The last joint of a robot arm has its reducer in the wrist's end. This part closes the ring-shaped gap round the reducer, so that nothing gets caught there. Datum: the wrist's front face, on the joint's axis, outward positive.

- The wrist ends in a flat face 90 mm in diameter, with a bore of 58.
- In the bore, the heads of six M3 screws on a 52 mm circle reach up to -2 mm.
- The reducer's fixed housing, 46 mm in diameter, stands out to +7.
- The tool flange, 40 mm in diameter, turns beyond +10. A tool plate of 100 mm turns beyond +18.
- No load but knocks. It comes off when the reducer is serviced, and should continue the wrist's painted outside.
- 12 a year.

Everything round it is round, so the cap is turned from aluminium and painted like the wrist. It is a ring of 90 mm outside diameter and 9 mm height. That covers the reducer's housing, which ends at 7, and stays 1 mm short of the turning flange.

A spigot 1.5 mm long centres the ring in the 58 mm bore. It ends 0.5 mm above the screw heads; at 2 mm it would sit on them. The inner bore is 46.6, which leaves 0.3 mm round the housing, so the cap never presses on the reducer.

Four M3 screws on a 75 mm circle go into the wrist's face, about midway between its bore and its edge. Their counterbores are 4 mm deep, so the heads lie 1 mm below the surface. The front edge has a 2 mm bevel.

The model, in CadQuery:

```python
"""Wrist cap."""

import cadquery as cq

CLEAR = {2: 2.4, 3: 3.4, 4: 4.5, 5: 5.5, 6: 6.6, 8: 9, 10: 11}
SINK = {3: 6.5, 4: 8, 5: 10, 6: 11, 8: 15}  # counterbores
LEAD = 0.5  # lead-in chamfer of seats and spigots
SLIP = 0.04
G6_OD = 58
G6_BODY = 46
NOSE_D = 90
CAP_X = 62
CAP_END = 71
CAP_PCD = 75

h, spigot = CAP_END - CAP_X, (G6_OD - SLIP) / 2
outside = [(spigot - LEAD, -1.5), (spigot, LEAD - 1.5), (spigot, 0), (NOSE_D / 2, 0), (NOSE_D / 2, h - 2), (NOSE_D / 2 - 2, h)]
inside = [(G6_BODY / 2 + 0.3, -1.5), (G6_BODY / 2 + 0.3, h)]

cap = (
    cq.Workplane("XZ")
    .polyline(outside + inside[::-1])
    .close()
    .revolve(360, (0, 0), (0, 1))
    .copyWorkplane(cq.Workplane("XY", origin=(0, 0, h)))
    .polarArray(CAP_PCD / 2, 45, 360, 4)
    .cboreHole(CLEAR[3], SINK[3], 4)
)

result = cap
```
